Two of these, one turned round, close into the anode of a power tube and form the frame of its electrode cage. The datum is the cage's axis; the halves meet in a plane through it.

- Inside: a wire grid reaches 3.3 mm from the axis along the joint plane, and its rods reach 7.6 mm square to it. Keep 1 mm clear, at 800 V.
- Ends: mica spacers, 0.4 mm thick and 43 mm apart, must rest on it and be held at the top. Each has two slots of 1.8 × 0.45 mm in the joint plane, 7.2 mm from the axis, shared by both halves.
- Below the lower spacer, two upright 0.8 mm wires are welded on, 7.1 mm either side of the axis.
- Heat: up to 21 W per half, by radiation in vacuum. This is half of the anode's own 25 W and of the 17.5 W that the heater and the screen grid give off inside it.
- Bulb bore: 27.3 mm.
- At most eight hand folds per piece.
- 400,000 a year.

The half is a hat section in 0.2 mm DC01 steel, blackened to radiate. The box is 10 mm wide and 10 mm deep, so its walls clear the grid by 1.5 mm. Flanges reach 10.5 mm from the axis. They make the joint and add surface: about 15 cm² faces outwards, or 1.4 W/cm².

A progressive die makes it, and one die serves both halves because each carries tabs on one flange and plain slots on the other. Six 1 mm tabs pass through the mating slots and fold back. Two ears, 1.6 mm wide, pass through the top spacer and fold over it. That makes eight folds, so the two middle staples have one tab each.

Two tags reach 3.5 mm below the lower spacer for the wires. Notches 2 mm deep in the ends shorten the contact with the mica and lengthen the leakage path. The crown has two windows of 6.3 × 2 mm.

The model, in FreeCAD:

```python
"""Anode half. A hat section, its flanges on y = 0. The tabs of one flange are stapled through the slots of the other half."""

import math

import FreeCAD as App
import Part
from FreeCAD import Vector

MICA_T = 0.4
CAGE_H = 43
SHEET = 0.2
ANODE_W, BOX_W, BOX_D, CORNER_R, FLANGE_R = 21, 10, 20, 1.2, 0.3
WINDOW_W, WINDOW_H, WINDOW_PITCH = 6.3, 2, 14.4
NOTCH_H, SIDE_NOTCH_Y, SIDE_NOTCH_W = 2, 4, 6
STAPLE_X, STAPLE_PITCH, SLOT_W, SLOT_L = 9, 10.2, 1.3, 4
STAPLE_Z = [k * STAPLE_PITCH for k in (-1.5, -0.5, 0.5, 1.5)]
TABS = [(z, way) for z in STAPLE_Z for way in (-1, 1) if abs(z) > STAPLE_PITCH or z * way > 0]
TAB_W, TAB_GAP, FOLD_R = 1, 0.3, 0.1
EAR_X, EAR_W, EAR_L, EAR_ROOT, TAG_L = 7.2, 1.6, 2, MICA_T - FOLD_R, 3.5


def bent_tab(width, length, angle):
    """It leaves the origin along +z, bends toward -y and runs on straight."""
    r = FOLD_R + SHEET / 2
    a = math.radians(angle)
    centre, axis = Vector(0, -r, 0), Vector(1, 0, 0)
    root = Part.makePlane(width, SHEET, Vector(-width / 2, -SHEET / 2, 0))
    bend = root.revolve(centre, axis, angle)
    run = Vector(0, -math.sin(a), math.cos(a)) * (length - r * a)
    straight = root.rotated(centre, axis, angle).extrude(run)
    return bend.fuse(straight).removeSplitter()


def block(width, height, depth, cx, cz):
    """It is centred on (cx, cz) and runs from y = 0 to y = depth."""
    return Part.makeBox(width, depth, height, Vector(cx - width / 2, 0, cz - height / 2))


folded = True

x, y, end = BOX_W / 2, BOX_D / 2, CAGE_H / 2
tab, ear = bent_tab(TAB_W, (SLOT_L - TAB_GAP) / 2, 180 if folded else 90), bent_tab(EAR_W, EAR_L, 90)

points = [(0, y - SHEET), (x - SHEET, y - SHEET), (x - SHEET, 0), (ANODE_W / 2, 0), (ANODE_W / 2, SHEET), (x, SHEET), (x, y), (0, y)]
section = Part.makePolygon([Vector(px, py, -end) for px, py in points + points[:1]])
half = Part.Face(section).extrude(Vector(0, 0, CAGE_H))
# the inside of each bend first, so that the sheet is never cut through
for corner, radius in (
    ((x - SHEET, y - SHEET), CORNER_R),
    ((x, y), CORNER_R + SHEET),
    ((x, SHEET), FLANGE_R),
    ((x - SHEET, 0), FLANGE_R + SHEET),
):
    middle = Vector(*corner, 0)
    edge = min(half.Edges, key=lambda e: e.CenterOfMass.distanceToPoint(middle))
    half = half.makeFillet(radius, [edge])
half = half.fuse(half.mirror(Vector(0, 0, 0), Vector(1, 0, 0))).removeSplitter()

# windows, end notches and staple openings
cuts = []
for side in (-1, 1):
    cuts.append(block(WINDOW_W, WINDOW_H, y, 0, side * WINDOW_PITCH / 2))
    cuts.append(block(WINDOW_W, 2 * NOTCH_H, y, 0, side * end))
for z in STAPLE_Z:
    cuts.append(block(SLOT_W, SLOT_L, y, STAPLE_X, z))
    cuts.append(block(TAB_W + 2 * TAB_GAP, SLOT_L, y, -STAPLE_X, z))

# side notches
for z in (-end, end):
    notch = block(2 * x, 2 * NOTCH_H, SIDE_NOTCH_W, 0, z)
    cuts.append(notch.translated(Vector(0, SIDE_NOTCH_Y - SIDE_NOTCH_W / 2, 0)))
half = half.cut(cuts)

# weld tags below, ears above
tag_h = MICA_T + TAG_L
root_h = EAR_ROOT + (0 if folded else EAR_L)
added = []
for side in (-1, 1):
    added.append(block(EAR_W, tag_h, SHEET, side * EAR_X, -end - tag_h / 2))
    added.append(block(EAR_W, root_h, SHEET, side * EAR_X, end + root_h / 2))

for z, way in TABS:
    added.append(
        tab.translated(Vector(0, 0, -SLOT_L / 2))
        .rotated(Vector(0, 0, 0), Vector(0, 1, 0), 90 + 90 * way)
        .translated(Vector(-STAPLE_X, SHEET / 2, z))
    )
if folded:
    for side in (-1, 1):
        added.append(
            ear.rotated(Vector(0, 0, 0), Vector(0, 0, 1), 180)
            .translated(Vector(side * EAR_X, SHEET / 2, end + EAR_ROOT))
        )

result = half.fuse(added).removeSplitter()
Part.show(result)
```
